An engine is bolted to a plate, and this part carries that plate and lets it turn in a fixed sleeve. All positions are along the axis, forward from the post's centre line. The sleeve's bore is 61.5 mm and runs from -41 to 72 mm; it is made for the trade's 60.3 mm (2-3/8 in) adapter tube. The plate, 20 mm thick, has its rear face at 92 mm and will be welded on, as will a 6 mm thick collar that bears on the sleeve's front end; both have 60.6 mm holes. A vertical 10 mm pin at 12 mm, in a 12 mm hole through the sleeve, must lock at least six even positions, though the part tilts under load and moves the holes 1 mm. A 20 mm round lever slides crosswise through it at -94 mm. The load is 8,900 N, 350 mm ahead of the sleeve's front end, and must be borne 1.5 times over. 10,000 a year.

The sleeve fixes the outside at 60.3 mm, a stock size, so I saw heavy S355 tube and leave its surface unturned, except at the front end: such tube may be 1% oversize, or 60.9 mm, and is then 0.3 mm too thick for the holes of the collar and the plate. So the front 32 mm, from the collar's rear face on, is a seat turned to 60 mm, and 60.5 mm at most. With an 11 mm wall, less 0.15 mm at the seat, the moment of 3.1 kN m at the sleeve's mouth gives 176 MPa.

Four holes drilled right through at 12 mm make eight index positions. At 11 mm they leave the pin 0.5 mm each way, and the sleeve's hole adds 1 mm, which is enough for the tilt. Between them 12.7 mm of steel remains outside and 4 mm at the bore; twelve positions would run into one another there. This ring keeps only 8,100 mm³, but sees just 0.47 of the moment, so it reaches 180 MPa. At 1.5 times that is 270, below yield.

The front end stops 12 mm inside the plate, so it can be welded from both faces. The tail ends 18 mm behind the centre of the lever's 21 mm cross hole and is bored out to 44 mm for 40 mm. Chamfers of 1 mm ease the tail's edges. Total length is 216 mm.

The part in OpenSCAD (millimetres):

```openscad
// Spindle.

$fn = 96;

SPINDLE_D = 60.3;  // the 2-3/8 in spindle of engine stand adapters
TAIL_BORE = 44;
SPINDLE_WALL = 11;
TAIL_DEPTH = 40;
TAIL_Z = -112;
LEVER_Z = -94;  // set back, so that the lever passes the stand's two braces, which run down and back from the post, wherever it has slid
LOCK_Z = 12;
PLATE_Z = 92;
SPINDLE_SEAT = 12;  // it ends inside the plate, and is welded to it from both faces
FRONT_D = 60;  // turned from the collar on, so that oversize tube also enters the 60.6 holes of collar and plate
COLLAR_Z = 72;
SPINDLE_L = PLATE_Z + SPINDLE_SEAT - TAIL_Z;
INDEX_COUNT = 8;
INDEX_HOLE = 11;
LEVER_HOLE = 21;
EDGE = 1;

outer_r = SPINDLE_D / 2;
front_r = FRONT_D / 2;
bore_r = outer_r - SPINDLE_WALL;
tail_r = TAIL_BORE / 2;
step_z = TAIL_Z + TAIL_DEPTH;
top_z = TAIL_Z + SPINDLE_L;

module cross_hole(d, z) {
    translate([0, 0, z])
        rotate([0, 90, 0])
            cylinder(d = d, h = 2 * SPINDLE_D, center = true);
}

module spindle() {
    difference() {
        // half section, with the turned front end, and the chamfers of the tail and of the step in the bore
        rotate_extrude()
            polygon([
                [outer_r - EDGE, TAIL_Z],
                [outer_r, TAIL_Z + EDGE],
                [outer_r, COLLAR_Z],
                [front_r, COLLAR_Z],
                [front_r, top_z],
                [bore_r, top_z],
                [bore_r, step_z + EDGE],
                [bore_r + EDGE, step_z],
                [tail_r, step_z],
                [tail_r, TAIL_Z + EDGE],
                [tail_r + EDGE, TAIL_Z],
            ]);

        // each index hole goes through both walls
        for (i = [0 : INDEX_COUNT / 2 - 1])
            rotate([0, 0, i * 360 / INDEX_COUNT])
                cross_hole(INDEX_HOLE, LOCK_Z);

        cross_hole(LEVER_HOLE, LEVER_Z);
    }
}

spindle();
```
